A camera drone needs a front fairing that closes its fuselage and lets in cooling air for the electronics. Take the seam with the two fuselage shells as datum: there the shells are 1.2 mm thick and measure 211 mm across and 205 mm high inside. The lower shell has four 3.4 mm holes 9 mm behind the seam, two in its floor and two in its sides; the upper one lifts off, and its catch needs a 7 x 8 mm receptacle on the centre line, also 9 mm behind. Two 25 mm tubes leave sideways, 18 mm ahead of the seam and 99 mm above the shells' floor, and are already in place when the fairing goes on from the front. It may reach 418 mm ahead. A barometer inside needs outside air. It flies at 12 m/s in rain; 50 are needed a year.

Air loads are only a few newtons, so shape decides. The curved skin, an inner lip and several bosses would need a complicated tool, which 50 a year do not repay. I print it in nylon powder as one piece with a 1.2 mm wall, then fill and paint it.

A 1.6 mm lip reaches about 16 mm under both shells. Four 9 mm bosses on it take thread-forming screws through the lower shell, and a fifth boss holds the receptacle for the upper one.

The tubes are in place first, so each side has a slot 28 mm high that is open to the rear; round holes could not pass over them. Cooling air enters by two teardrop openings, 93 mm long. They also give the barometer its outside air, as together they measure some 3500 mm². The 3 mm port at the tip adds only 7 mm², and no tube may lead from it to the barometer: it faces the wind, and 12 m/s raise the pressure there by up to 88 Pa, which reads as 7 m too low. The openings pass on a part of this; a flight at 12 m/s has to show how much. A 4 mm hole in the floor drains rain. The fairing ends 356 mm ahead of the seam.

CAD program (CadQuery, mm):

```python
"""Nose. It points to -y, and its left side is +x. The seam lies at y = -480, the shells' floor at z = 424 and the tubes' axis at z = 523.
The belly is the lower shell, the cover the upper one."""

import math
import cadquery as cq

PILOT = 2.3
GLUE = 0.1
ROTOR_X, ROTOR_Y, BOOM_Z = 512, 498, 523
HULL = [
    (-835, 506, 8, 508, 7, 509, 4, 510, 7, 502),
    (-828, 506, 33, 513, 30, 518, 17, 521, 30, 494),
    (-805, 507, 63, 522, 59, 535, 36, 541, 58, 484),
    (-760, 511, 95, 537, 88, 558, 54, 567, 87, 466),
    (-690, 520, 112, 557, 102, 585, 62, 596, 104, 443),
    (-600, 536, 110, 575, 100, 603, 63, 616, 106, 427),
    (-500, 545, 105, 585, 96, 609, 63, 627, 102, 424),
    (-420, 545, 111, 585, 99, 611, 63, 636, 104, 424),
    (-340, 545, 132, 585, 104, 613, 63, 649, 107, 424),
    (-260, 545, 175, 586, 110, 616, 62, 665, 110, 424),
    (-190, 545, 224, 588, 115, 619, 60, 679, 112, 424),
    (-110, 545, 255, 590, 119, 621, 57, 686, 112, 424),
    (0, 545, 264, 592, 120, 622, 52, 686, 112, 424),
    (110, 545, 256, 591, 118, 622, 46, 676, 112, 424),
    (190, 545, 222, 589, 113, 621, 41, 663, 112, 424),
    (260, 545, 172, 587, 108, 620, 37, 650, 110, 424),
    (340, 545, 130, 585, 102, 620, 36, 638, 107, 424),
    (420, 545, 110, 585, 99, 621, 38, 631, 104, 424),
    (500, 545, 104, 585, 97, 620, 42, 628, 101, 424),
    (570, 545, 103, 584, 96, 618, 44, 625, 99, 424),
    (680, 550, 94, 582, 87, 610, 42, 618, 86, 455),
    (790, 562, 64, 581, 59, 598, 29, 605, 56, 512),
    (855, 572, 31, 580, 28, 588, 14, 592, 27, 554),
    (872, 575, 8, 577, 7, 578, 4, 579, 7, 571)]
NOSE_SEAM = -480
SEAM_GAP = 0.3
SKIN = 1.2
LIP_L, LIP_T, LIP_PLAY, LIP_SCREW, LIP_BOSS_D, LIP_BOSS_H, LIP_BOSS_PLAY = 16, 1.6, 0.6, 9, 9, 9, 0.2
LIP_SCREWS = (0.18, 0.455, 0.545, 0.82)  # round the belly from chine to chine: two in its sides, two in its floor
RECEPTACLE_D = 7
RECEPTACLE_BOSS_D = 12
DRAIN_D = 4
NOSE_VENT_AT, NOSE_VENT_TURN, NOSE_VENT_L, NOSE_VENT_R = (72, -790, 503), 42, 74, (5, 14)
NOSE_PORT_D, NOSE_PORT_Z = 3, 515
BOOM_HOLE = 28


def sin(degrees):
    return math.sin(math.radians(degrees))


def cos(degrees):
    return math.cos(math.radians(degrees))


def between(rows, at):
    """The row at a place, on curves that pass through the given rows and never overshoot them."""
    def rate(i):
        return [(v - u) / (rows[i + 1][0] - rows[i][0]) for u, v in zip(rows[i], rows[i + 1])]

    def slope(i):
        if i in (0, len(rows) - 1):
            return rate(min(i, len(rows) - 2))
        return [2 * p * q / (p + q) if p * q > 0 else 0 for p, q in zip(rate(i - 1), rate(i))]

    k = min(max(sum(r[0] <= at for r in rows) - 1, 0), len(rows) - 2)
    h = rows[k + 1][0] - rows[k][0]
    t = (at - rows[k][0]) / h
    return [(1 + 2 * t) * (1 - t) ** 2 * a + t * (1 - t) ** 2 * h * p + t * t * (3 - 2 * t) * b + t * t * (t - 1) * h * q
            for a, b, p, q in zip(rows[k], rows[k + 1], slope(k), slope(k + 1))]


def steps(count):
    return [k / count for k in range(count + 1)]


def hull_point(y, side, u):
    """The inside of the skin at y; side 1 lies above the chine, -1 below; u runs from the left chine (0) to the right (1)."""
    _, chine, w, root, body, shoulder, spine, top, belly, bottom = between(HULL, y)
    if side > 0:
        edge, rise = 0.6 * (root - chine), top - shoulder
        half = [(w, chine), (w - 0.07 * edge, chine + edge), (body + 0.2 * (w - body), root), (0.96 * body, shoulder),
                (spine + 0.35 * (body - spine), shoulder + 0.3 * rise), (spine, top - 0.06 * rise), (0, top + 0.02 * rise)]
    else:
        deep = chine - bottom
        half = [(w, chine), (w - 0.014 * deep, chine - 0.2 * deep), (belly + 0.1 * (w - belly), chine - 0.4 * deep),
                (belly - 0.04 * deep, chine - 0.75 * deep), (0.85 * belly, bottom), (0, bottom)]
    net = [cq.Vector(x, y, z) for x, z in half] + [cq.Vector(-x, y, z) for x, z in half[-2::-1]]
    spans = len(net) - 2
    k = min(max(int(u * spans), 0), spans - 1)
    t = u * spans - k
    start = net[k] if k == 0 else (net[k] + net[k + 1]) * 0.5
    end = net[k + 2] if k == spans - 1 else (net[k + 1] + net[k + 2]) * 0.5
    return start * (1 - t) ** 2 + net[k + 1] * (2 * t * (1 - t)) + end * (t * t)


def hull_normal(y, side, u):
    across = hull_point(y, side, u + 1e-4) - hull_point(y, side, u - 1e-4)
    along = hull_point(y + 1, side, u) - hull_point(y - 1, side, u)
    return (along.cross(across) * side).normalized()


def hull_at(y, side, u, out):
    """The point in the section at y that lies so far outside the skin's inner face."""
    on_chine = u in (0, 1)
    n = hull_normal(y, 1 if on_chine else side, u)
    return hull_point(y, side, u) + cq.Vector(n.x, 0, 0 if on_chine else n.z) * (out / max(n.x ** 2 + n.z ** 2, 0.7))


def hull_edge(y, side, out):
    count = 44 if side > 0 else 36
    return cq.Edge.makeSpline([hull_at(y, side, u, out) for u in steps(count)], parameters=list(range(count + 1)))


def hull_section(y, out):
    return cq.Wire.assembleEdges([hull_edge(y, 1, out), hull_edge(y, -1, out)])


def hull_end(tip, seam, out):
    """The nose as one solid, with its sections closer together toward the tip."""
    return cq.Solid.makeLoft([
        hull_section(tip + (seam - tip) * t ** 1.8, out).moved(cq.Location(cq.Vector(0, -out * (1 - t) ** 3, 0)))
        for t in steps(16)])


def hull_prism(outer, inner, length):
    """A section, less the sections inside it, extruded aft."""
    return cq.Solid.extrudeLinear(cq.Face.makeFromWires(outer, inner), cq.Vector(0, length, 0))


def skin_seat(y, side, u):
    """A plane on the outside of the skin, for the head of a screw."""
    n = hull_normal(y, side, u)
    return cq.Plane(hull_point(y, side, u) + n * SKIN, normal=n)


def lip_seats(seam):
    """Where the cover (first) and the belly are fastened to the lip of the nose."""
    y = seam + LIP_SCREW
    return [skin_seat(y, 1, 0.5), *[skin_seat(y, -1, u) for u in LIP_SCREWS]]


def end_cone(tip, seam):
    """A hollow nose, with the lip that reaches under cover and belly."""
    rim = seam - SEAM_GAP
    root = rim - 3
    lip = hull_prism(hull_section(rim, -LIP_PLAY), [hull_section(rim, -LIP_PLAY - LIP_T)], LIP_L + 2)
    cone = (
        cq.Workplane(obj=hull_end(tip, rim, SKIN))
        .cut(cq.Workplane(obj=hull_end(tip + 2 * SKIN, rim + 1, 0)))
        .union(cq.Workplane(obj=hull_prism(hull_section(root, SKIN / 2), [hull_section(root, -LIP_PLAY - LIP_T - 1)], 3)))
        .union(cq.Workplane(obj=lip).translate((0, -2, 0)))
    )
    stud, *screws = lip_seats(seam)

    # the belly's bosses are trimmed straight, so that they slide into it
    room = cq.Workplane(obj=hull_prism(hull_section(rim, -LIP_BOSS_PLAY), [], LIP_L))
    for screw in screws:
        cone = cone.union(cq.Workplane(screw).circle(LIP_BOSS_D / 2).extrude(-SKIN - LIP_BOSS_H).intersect(room))
    for screw in screws:
        cone = cone.cut(cq.Workplane(screw).circle(PILOT / 2).extrude(-SKIN - LIP_BOSS_H))

    receptacle = cq.Workplane(stud).workplane(offset=-SKIN - LIP_BOSS_PLAY)
    cone = cone.union(receptacle.circle(RECEPTACLE_BOSS_D / 2).extrude(-LIP_BOSS_H))
    cone = cone.cut(receptacle.circle((RECEPTACLE_D + GLUE) / 2).extrude(-LIP_BOSS_H, combine=False))

    drain = cq.Workplane(skin_seat(root - DRAIN_D, -1, 0.5)).circle(DRAIN_D / 2).extrude(2 * SKIN, both=True)
    return cone.cut(drain)


def nose_vent_plane():
    """Looks out of the left nose vent; its x runs aft."""
    return cq.Plane(NOSE_VENT_AT, xDir=(cos(NOSE_VENT_TURN), sin(NOSE_VENT_TURN), 0),
                    normal=(sin(NOSE_VENT_TURN), -cos(NOSE_VENT_TURN), 0))


def nose_vent():
    """The teardrop of the left nose vent, as a prism through the skin."""
    small, large = NOSE_VENT_R
    lean = math.degrees(math.asin((large - small) / NOSE_VENT_L))
    front, rear = -NOSE_VENT_L / 2, NOSE_VENT_L / 2
    a, b = (front - small * sin(lean), small * cos(lean)), (rear - large * sin(lean), large * cos(lean))
    return (
        cq.Workplane(nose_vent_plane())
        .moveTo(*a)
        .lineTo(*b)
        .threePointArc((rear + large, 0), (b[0], -b[1]))
        .lineTo(a[0], -a[1])
        .threePointArc((front - small, 0), a)
        .close()
        .extrude(32, both=True)
    )


def make_nose():
    vent = nose_vent()
    # a small air port, not to be piped to the barometer
    port = cq.Workplane("XZ", origin=(0, HULL[0][0], NOSE_PORT_Z)).circle(NOSE_PORT_D / 2).extrude(15, both=True)
    # slots for the front booms, open to the rear
    slots = (
        cq.Workplane("YZ", origin=(0, -ROTOR_Y + BOOM_HOLE, BOOM_Z))
        .slot2D(3 * BOOM_HOLE, BOOM_HOLE)
        .extrude(ROTOR_X / 2, both=True)
    )
    return (
        end_cone(HULL[0][0], NOSE_SEAM)
        .cut(vent)
        .cut(vent.mirror("YZ", (0, 0, 0)))
        .cut(port)
        .cut(slots)
    )


result = make_nose()
```
